Please design the hub of a two-blade folding propeller, 406 mm in diameter, that pushes a small aircraft. It turns at 7,000 rpm with up to 1.75 N m. 60 a year.

Datum: the motor's end face and the shaft axis.
- The shaft is 8 mm thick and threaded M8 from 11 to 22 mm. A screwed spinner, 26 mm across, clamps the hub. One 3 mm drive pin stands 5 mm out of the motor, 8.5 mm off the axis. The motor's end face is 24 mm across; outside it the motor lies at least 4 mm lower, which leaves room for the pivot screws' heads, 3 mm high.
- Each blade weighs 18 g, measures 185 mm from pivot to tip and has its centre of mass 74 mm from the pivot. Its greatest chord is 33 mm.
- The blade's root is 6 mm thick and 7 mm in radius, on an M3 pivot screw parallel to the shaft. A washer and a wave spring, each 0.5 mm, lie beside it. Its square shoulders stand 7.5 mm from the pivot.
- Blades fold 90 degrees either way, and the hub must stop them there. Folded to the same side, they may not touch.

Centrifugal pull decides the hub. The diameter puts each pivot 203 − 185 = 18 mm from the axis, so the blade's mass turns at 92 mm: 0.018 × 0.092 × 733² = 890 N. The pivots are then 36 mm apart, and folded blades with a 33 mm chord lie side by side.

I mill it from 7075-T6. Each fork is 7 mm wide for root, washer and spring, between cheeks 3 mm thick, which makes the hub 13 mm thick. The pivot bears on 2 × 3 × 3 mm, at 49 MPa. Beside its hole the cheeks see 890 / (2 × 3 × 11.9) = 12 MPa.

The fork's floor lies 10.5 mm from the axis, 7.5 mm from the pivot. The round root clears it by 0.5 mm, but the blade's shoulder lands on it at 90 degrees, so no separate stop is needed.

A 28 mm disc surrounds the shaft and gives the spinner a broad face to clamp on. The drive pin has its own 3.1 mm hole.

The model, in CadQuery:

```python
"""Propeller hub."""

import cadquery as cq

DRIVE_SHAFT_D = 8
DRIVE_PIN_X = 8.5
PIVOT_R = 18
PIVOT_D = 3
ROOT_T = 6
ROOT_R = 7
BLADE_WASHER = 0.5
PROP_HUB_D, PROP_HUB_W, PROP_HUB_T = 28, 15, 13
RIGHT, LEFT = 1, -1
SIDES = (RIGHT, LEFT)

FORK_FROM, FORK_W = PIVOT_R - ROOT_R - 0.5, ROOT_T + 2 * BLADE_WASHER
HUB_PIVOTS = [(0, k * PIVOT_R) for k in SIDES]

arms = (
    cq.Workplane("XY")
    .slot2D(2 * PIVOT_R + PROP_HUB_W, PROP_HUB_W, 90)
    .extrude(PROP_HUB_T)
)

forks = (
    cq.Workplane("XY", origin=(0, 0, PROP_HUB_T / 2))
    .pushPoints([(0, k * (FORK_FROM + 10)) for k in SIDES])
    .rect(PROP_HUB_D, 20)
    .extrude(FORK_W / 2, both=True)
)

hub = (
    cq.Workplane("XY")
    .circle(PROP_HUB_D / 2)
    .extrude(PROP_HUB_T)
    .union(arms)
    .edges("|Z")
    .edges(
        cq.selectors.BoxSelector(
            (-PROP_HUB_W, -PROP_HUB_D / 2, 0),
            (PROP_HUB_W, -1, PROP_HUB_T),
        )
        + cq.selectors.BoxSelector(
            (-PROP_HUB_W, 1, 0),
            (PROP_HUB_W, PROP_HUB_D / 2, PROP_HUB_T),
        )
    )
    .fillet(4)
    .cut(forks)
)

result = (
    hub.faces(">Z")
    .workplane(origin=(0, 0, 0))
    .hole(DRIVE_SHAFT_D + 0.02)
    .pushPoints([(DRIVE_PIN_X, 0)])
    .hole(3.1)
    .pushPoints(HUB_PIVOTS)
    .hole(PIVOT_D + 0.1)
)
```
